A hand screw lifts and lowers a pipe cutter's gearbox to set the depth of cut. I need the nut that joins the screw to the gearbox.

The screw is steel, Tr14 × 3. Beside it the gearbox has an ear of cast aluminium with a hole, 20 mm across and 17 deep, square to the screw. The ear's face is 12 mm from the screw's axis. Over about a third of its area the hole breaks out of the ear at 15.5 mm, and the motor's flange stands there, 16 mm behind the ear's face. An M4 set screw can enter the hole 7 mm behind that face.

As the gearbox swings through 38°, the nut must turn in the ear and stay in line with the screw. The usual load is about 2 kN along the screw. Someone leaning on the spanner with 25 N m can make it 12 kN. It gets wet and dirty and is seldom greased. One per machine, 200 a year.

The nut has to be a thread and a hinge at once, so it is one piece of phosphor bronze, which runs on the steel screw with little grease. In the aluminium ear it needs more: wet bronze corrodes bare aluminium, so the hole must be packed with waterproof grease before the nut goes in.

The head is a ball of 17 mm radius, cut to 23.6 mm wide so that it clears the ear by 0.2 mm. Two flats, 22 mm apart, are square to the thread. Countersinks of 15 mm remove the thread's feather edges and leave 18 mm of full thread.

A 19.94 mm journal turns in the ear. A groove 4.4 mm wide lets the set screw keep the nut in without stopping it from turning, but its 17 mm core is the weakest section. Under the 12 kN of a misused spanner nearly all of 12 × 12 = 144 N m reaches it, or up to 300 MPa. That is close to what bronze bears and would need a test; at 2 kN it is 50 MPa.

The ear is weaker still. The groove leaves the journal two lands, 4 and 5.5 mm long, with their middles 14.5 and 24.25 mm from the screw's axis. At 12 kN the one at the mouth presses with 12 × 24.25 / 9.75 = 30 kN on 4 × 20 = 80 mm², or about 370 MPa, and cast aluminium yields at about 200 MPa. So a misused spanner would crush the ear's mouth, and the journal can't be made longer, as it ends 0.2 mm short of where the hole breaks out. The designer of the screw's head is therefore asked for a drive that slips at 10 N m, both ways. It holds the load to 4.8 kN, the ear to 150 MPa and the nut's core to 120 MPa. The usual 2 kN takes about 4 N m, which leaves 6 N m for a dry and dirty thread. The nut relies on that drive, and must not be used with a head that can't slip.

The body is turned from bar, then the flats are milled and the thread is cut across.

The part in build123d (millimetres):

```python
"""Depth nut. The screw's axis is X, and the journal points along Z into the ear, whose face is at z = 12.
DEPTH_Y, EAR_Y and KEEPER_Y are the places of the screw, that face and the set screw across the machine."""

from dataclasses import dataclass
from math import asin, cos, degrees, hypot, radians, sin, sqrt, tan
from build123d import *

@dataclass
class Turned:
    """The sizes of a round piece about Z."""
    outside: list
    inside: list = None
    taps: tuple = ()  # in the ends: thread, z of the end, z where the thread ends
    threads: tuple = ()  # outside: thread, z of the end, z where the thread ends
    centres: tuple = ()  # the ends that have a centre hole
    keyseats: tuple = ()  # shaft diameter, middle, length, angle from +X
    splines: tuple = ()  # on a shaft: the splines' sizes, start, end


def steps(z, *rows, edge=0.5, bore=False):
    """A profile of (radius, z, arc radius) from z on. Rows: (diameter, end) or (first diameter, last diameter, end[, arc radius]). Square edges are chamfered."""
    rows = [(r[0], r[0], r[1], 0) if len(r) == 2 else (*r, 0)[:4] for r in rows]
    way, points = -1 if bore else 1, []
    for k, (first, last, end, arc) in enumerate(rows):
        rise = way * (first - rows[k - 1][1]) / 2 if k else 9
        fall = way * (last - rows[k + 1][0]) / 2 if k + 1 < len(rows) else 9
        a, b = (edge if first == last and arc == 0 and step >= 2 * edge else 0 for step in (rise, fall))
        for p in ((first / 2 - way * a, z, 0), (first / 2, z + a, 0), (last / 2, end - b, arc or 0), (last / 2 - way * b, end, 0)):
            if not points or hypot(p[0] - points[-1][0], p[1] - points[-1][1]) > 1e-6:
                points.append(p)
        z = end
    return points


def polar(radius, angle, about=(0, 0)):
    return about[0] + radius * cos(radians(angle)), about[1] + radius * sin(radians(angle))


SLIP = -0.03
RUN = -0.06
PITCH = {3: 0.5, 4: 0.7, 5: 0.8, 6: 1, 8: 1.25, 10: 1.5, 12: 1.75, 16: 1.5, 20: 2.5, 22: 1}
KEYS = {20: (6, 6, 3.5), 25: (8, 7, 4), 28: (8, 7, 4)}  # DIN 6885: width, height, depth in the shaft
NUT_PLAY = 0.15  # along a trapezoidal thread, ISO 2903 7H/7e
SPLINE_TEETH = 6
SPLINE_PLAY = 0.1
SPLINE_RELIEF, SPLINE_GAP = 1.5, 0.08  # a groove on each side of a centring land: its width, and its least depth under the hub's bore
LEAD_IN = 0.5
CENTRE_D = 4  # 60 degree centre holes
DEPTH_Y = -65
EAR_Y = -53
SWIVEL_D = 20
SWIVEL_DEPTH = 17
KEEPER_Y = EAR_Y + 7
DEPTH_D, DEPTH_LEAD = 14, 3  # ISO 2904 Tr14x3
SWIVEL_R = 17
NUT_FLATS = 22
DEPTH_SINK = 15
SWIVEL_HALF = EAR_Y - DEPTH_Y - 0.2
SWIVEL_END = 2 * sqrt(SWIVEL_R ** 2 - SWIVEL_HALF ** 2)
DEPTH_NUT = Turned(steps(-SWIVEL_HALF, (SWIVEL_END, SWIVEL_END, SWIVEL_HALF, SWIVEL_R), (SWIVEL_D + RUN, KEEPER_Y - DEPTH_Y - 2.2),
                         (SWIVEL_D - 3, KEEPER_Y - DEPTH_Y + 2.2), (SWIVEL_D + RUN, SWIVEL_HALF + SWIVEL_DEPTH - 1.5), edge=0.3))


def half_section(piece):
    """The half section of a turned piece, in the XZ plane."""
    def face(points):
        with BuildLine(Plane.XZ) as line:
            for (r0, z0, _), (r1, z1, arc) in zip(points, points[1:]):
                RadiusArc((r0, z0), (r1, z1), -arc) if arc else Line((r0, z0), (r1, z1))
            Polyline(points[-1][:2], (0, points[-1][1]), (0, points[0][1]), points[0][:2])
        return Face(line.wire())

    section, middle = face(piece.outside), (piece.outside[0][1] + piece.outside[-1][1]) / 2
    if piece.inside:
        section -= face(piece.inside)
    for d, start, end in piece.taps:
        core, past = (d - PITCH[d]) / 2, 2 * PITCH[d] * (1 if end > start else -1)
        section -= face([(d / 2, start, 0), (d / 2, end, 0), (core, end, 0), (core, end + past, 0)])
    for z in piece.centres:
        tip = z + CENTRE_D / 2 / tan(radians(30)) * (1 if z < middle else -1)
        section -= Face(Wire.make_polygon([(0, 0, z), (CENTRE_D / 2, 0, z), (0, 0, tip)]))
    return section


def along(x, at, way=1, turn=0):
    """A place at x and (y, z), with its Z along way * X."""
    return Pos(x, *at) * Rot(0, 90 * way, 0) * Rot(0, 0, turn)


def rod(place, d, length):
    return place * Solid.make_cylinder(d / 2, length)


def lead_in(place, d, size=LEAD_IN):
    """The chamfer at the mouth of a bore that runs along the place's Z."""
    return place * Pos(0, 0, -0.2) * Solid.make_cone(d / 2 + size + 0.2, d / 2 - 0.2, size + 0.4)


def key_place(seat):
    d, middle, _, turn = seat
    return Rot(0, 0, turn) * along(d / 2 - KEYS[d][2], (0, middle))


def keyseats(piece):
    return [key_place(seat) * make_key(seat[0], seat[2]) for seat in piece.keyseats]


def spline_floor(spline):
    """A corner of the flat floor of a shaft's groove at +X."""
    radius = spline.minor / 2 - SPLINE_GAP
    return polar(radius, 180 / SPLINE_TEETH - degrees(asin((spline.width - SPLINE_PLAY) / 2 / radius)))


def spline_grooves(spline, start, end):
    """What is milled out of a shaft. A round land stays in each groove for the hub's bore to centre on."""
    floor = spline_floor(spline)
    top = polar(5, 180 / SPLINE_TEETH, floor)
    with BuildSketch() as groove:
        Polygon((floor[0], -floor[1]), (top[0], -top[1]), top, floor, align=None)
        if spline.centring:
            add(disc(spline.minor + SLIP) & Face.make_rect(spline.major, 2 * (floor[1] - SPLINE_RELIEF)), mode=Mode.SUBTRACT)
    with BuildPart() as part:
        with BuildSketch(Plane.XY.offset(start)), PolarLocations(0, SPLINE_TEETH):
            add(groove.sketch)
        extrude(amount=end - start)
    return part.part


def flats(apart, start, end):
    """What is milled off for two flats square to X."""
    return [Pos(x, -30, start) * Solid.make_box(20, 60, end - start) for x in (apart / 2, -apart / 2 - 20)]


def trapezoid(lead):
    """Depth, root width and angle of an ISO 2904 thread groove."""
    return lead / 2 + 0.25, round(0.366 * lead - 0.134, 1), 30


def threaded(blank, d, lead, form, start, end, left=False, necks=None):
    """The blank with a coarse thread from start to end, chamfered there to the necks' diameters. The middle of its groove passes +X at z = 0."""
    depth, root, angle = form
    top = root / 2 + (depth + 0.2) * tan(radians(angle / 2))
    section = Face(Wire.make_polygon([(d / 2 - depth, 0, -root / 2), (d / 2 + 0.2, 0, -top), (d / 2 + 0.2, 0, top), (d / 2 - depth, 0, root / 2)]))
    groove = Solid.sweep(section, Edge.make_helix(lead, lead, d / 2, lefthand=left), is_frenet=True)

    def stretch(length, rim=None):
        piece = rod(Pos(0, 0, start) * Rot(0, 0, 45), d, length)
        if necks and rim is not None:
            piece = piece.chamfer((d - necks[rim]) / 2, None, piece.edges().group_by(Axis.Z)[rim])
        for k in range(int((start - top) // lead), int((start + length + top) // lead) + 1):
            piece -= Pos(0, 0, k * lead) * groove
        return piece

    count = int((end - start) // lead) - 1
    first, turn, last = stretch(lead, 0), stretch(lead), stretch(end - start - count * lead, -1)
    ends = (blank - rod(Pos(0, 0, start), 2 * d, end - start)).solids()
    return first.fuse(*(Pos(0, 0, k * lead) * turn for k in range(1, count)), Pos(0, 0, count * lead) * last, *ends, glue=True)


def nut_form(lead):
    depth, root, angle = trapezoid(lead)
    return depth, root + NUT_PLAY, angle


def nut_thread(d, lead, length):
    """The room in an ISO 2904 nut. The middle of the nut's ridge passes +X at z = 0."""
    depth, root, angle = nut_form(lead)
    ridge, end = lead - root - 2 * depth * tan(radians(angle / 2)), length / 2 + 0.7
    return threaded(rod(Pos(0, 0, -end), d + 0.5, 2 * end), d + 0.5, lead, (depth, ridge, angle), -end, end)


def nut_mouths(core, sink, length):
    """The countersinks at both ends of a nut's thread."""
    return [lead_in(up(-s * length / 2, s), core, (sink - core) / 2) for s in (-1, 1)]


def turned(piece, *cuts):
    """A turned piece, less its keyseats and splines and the holes, flats or teeth that are given."""
    with BuildPart() as part:
        revolve(half_section(piece), Axis.Z)
        for cut in (*keyseats(piece), *(spline_grooves(*spline) for spline in piece.splines), *cuts):
            add(cut, mode=Mode.SUBTRACT)
    return part.part


def disc(d, at=(0, 0)):
    return Pos(*at) * Face(Wire.make_circle(d / 2))


def make_key(shaft, length):
    with BuildPart() as part:
        with BuildSketch():
            SlotOverall(length, KEYS[shaft][0])
        extrude(amount=KEYS[shaft][1])
    return part.part


def up(z, way=1):
    """A place on the Z axis, which faces along it or against it."""
    return Pos(0, 0, z) * Rot(90 - 90 * way, 0, 0)


mouths = [along(0, (0, 0)) * mouth for mouth in nut_mouths(DEPTH_D - DEPTH_LEAD, DEPTH_SINK, NUT_FLATS)]

result = turned(DEPTH_NUT, flats(NUT_FLATS, -SWIVEL_R, SWIVEL_R), mouths, along(0, (0, 0)) * nut_thread(DEPTH_D, DEPTH_LEAD, NUT_FLATS))
```
